Two identical gears turn a toy's drive through 90 degrees at 1:1, from an upright spindle to the wheel axle. Distances are along each gear's own axis from the point where the axes cross.

- Both shafts are 2 mm steel with a raised knurl, and the gear must grip without glue.
- On the spindle the gear's back meets a 3 mm shoulder at 6.5 mm. On the axle its front meets a 3 mm shoulder at 3.5 mm, and a wheel is pressed against its back at 6.5 mm.
- A fixed thrust face lies at 6.55 mm, just behind the spindle's gear.
- The wheels' inner faces stand 6.5 mm to one side of the spindle's axis and 6.35 mm to the other.
- Torque: 10 mN m running, 47 mN m with the motor stalled; about 133 rpm. Greased.

Supply 200,000 a year.

The shoulders fix the hub's length: it runs from 3.5 to 6.5 mm, so the same piece fits both shafts. The teeth reach ahead of it to about 2.7 mm, in a ring that clears the axle's 3 mm shoulder by 1 mm all round. What remains is to get strong enough teeth into little room.

Twelve teeth of module 0.8 give a pitch diameter of 9.6 mm. The outside is 10.7 mm, which clears the wheels by 1 mm and the partner's back disc by about 0.2 mm. At a mean pitch radius of about 4.15 mm, the stalled 47 mN m makes 11 N at the teeth. With 3.2 mm of face, a mean module of 0.69 and a form factor of 0.23, one tooth sees about 22 MPa, which acetal stands.

The teeth run into a solid disc 0.95 mm thick at the back, which supports their thick ends. The 1.9 mm bore presses on the knurl and has a lead-in at the front.

Moulding suits the shape, as the teeth taper toward the crossing point and leave the tool straight along the axis.

The model, in build123d:

```python
"""Mitre gear. Its teeth run to the origin."""

import math
from build123d import *

def tan(degrees):
    return math.tan(math.radians(degrees))


def polar(radius, degrees):
    return radius * math.cos(math.radians(degrees)), radius * math.sin(math.radians(degrees))


PRESSURE = 20
BACKLASH = 0.1
MITRE_T, MITRE_MODULE = 12, 0.8
PRESSED = 1.9
MITRE_FACE, MITRE_BACK = 3.5, 6.5  # from the apex


def turned(points, axis=Axis.Z, start=50):
    """A solid of revolution from (radius, height) points; three numbers give a point in the middle of an arc."""
    plane = Plane(axis.position, z_dir=axis.direction)
    spots, edges, k = [plane.from_local_coords((*polar(p[0], start), p[1])) for p in (*points, points[0])], [], 0
    while k < len(points):
        arc = k + 1 < len(points) and len(points[k + 1]) == 3
        edges.append(Edge.make_three_point_arc(*spots[k:k + 3]) if arc else Edge.make_line(*spots[k:k + 2]))
        k += 1 + arc
    return Solid.revolve(Face(Wire(edges)), 360, axis)


def involute(angle):
    return math.tan(angle) - angle


def flank(count, shift, module, addendum=1.0):
    """One side of an involute tooth, as (radius, angle from the tooth's middle), from root to tip."""
    pitch, pressure = module * count / 2, math.radians(PRESSURE)
    base, root, tip = pitch * math.cos(pressure), pitch - module * (1.25 - shift), pitch + module * (addendum + shift)
    half = (math.pi * module / 2 + 2 * shift * module * tan(PRESSURE) - BACKLASH / 2) / (2 * pitch) + involute(pressure)
    low = max(base, root)
    curve = [(r, half - involute(math.acos(base / r))) for r in (low, 0.6 * low + 0.4 * tip, tip)]
    return [(root, half), *curve] if root < base else curve


def toothed(count, points, z=0):
    """A wheel's outline from one flank."""
    edges = []
    for k in range(count):
        up, down, following = ([(*polar(r, 360 * n / count + way * math.degrees(a)), z) for r, a in points] for n, way in ((k, -1), (k, 1), (k + 1, -1)))
        edges += [Edge.make_three_point_arc(*up[-3:]), Edge.make_line(up[-1], down[-1]), Edge.make_three_point_arc(*down[:-4:-1]), Edge.make_line(down[0], following[0])]
        edges += [Edge.make_line(*side[:2]) for side in (up, down) if len(points) > 3]
    return Wire(edges)


def bore(d, z0, z1, lead=0.3):
    """A shaft's hole with a lead-in at its lower end."""
    return turned([(0, z0 - 1), (d / 2 + lead, z0 - 1), (d / 2 + lead, z0), (d / 2, z0 + lead), (d / 2, z1 + 1), (0, z1 + 1)])


pitch, cone = MITRE_MODULE * MITRE_T / 2, math.sqrt(0.5)
rim, heel, toe = pitch + 0.9 * MITRE_MODULE * cone, MITRE_BACK - 0.95, MITRE_FACE - 1
rays = [((pitch + (r - pitch / cone) * cone) / (pitch - (r - pitch / cone) * cone), a / cone) for r, a in flank(MITRE_T / cone, 0, MITRE_MODULE, 0.9)]
with BuildPart() as gear:
    add(Solid.make_loft([toothed(MITRE_T, [(r * z, a) for r, a in rays], z) for z in (toe - 0.2, heel + 0.15)], ruled=True))
    add(turned([(0, MITRE_FACE), (toe, MITRE_FACE), (MITRE_FACE, toe), (rim, toe), (rim, MITRE_BACK), (0, MITRE_BACK)], start=3), mode=Mode.INTERSECT)
    add(turned([(0, heel), (rim + 0.05, heel), (rim + 0.05, MITRE_BACK), (0, MITRE_BACK)]))
    add(bore(PRESSED, MITRE_FACE, MITRE_BACK, 0.15), mode=Mode.SUBTRACT)

result = gear.part
```
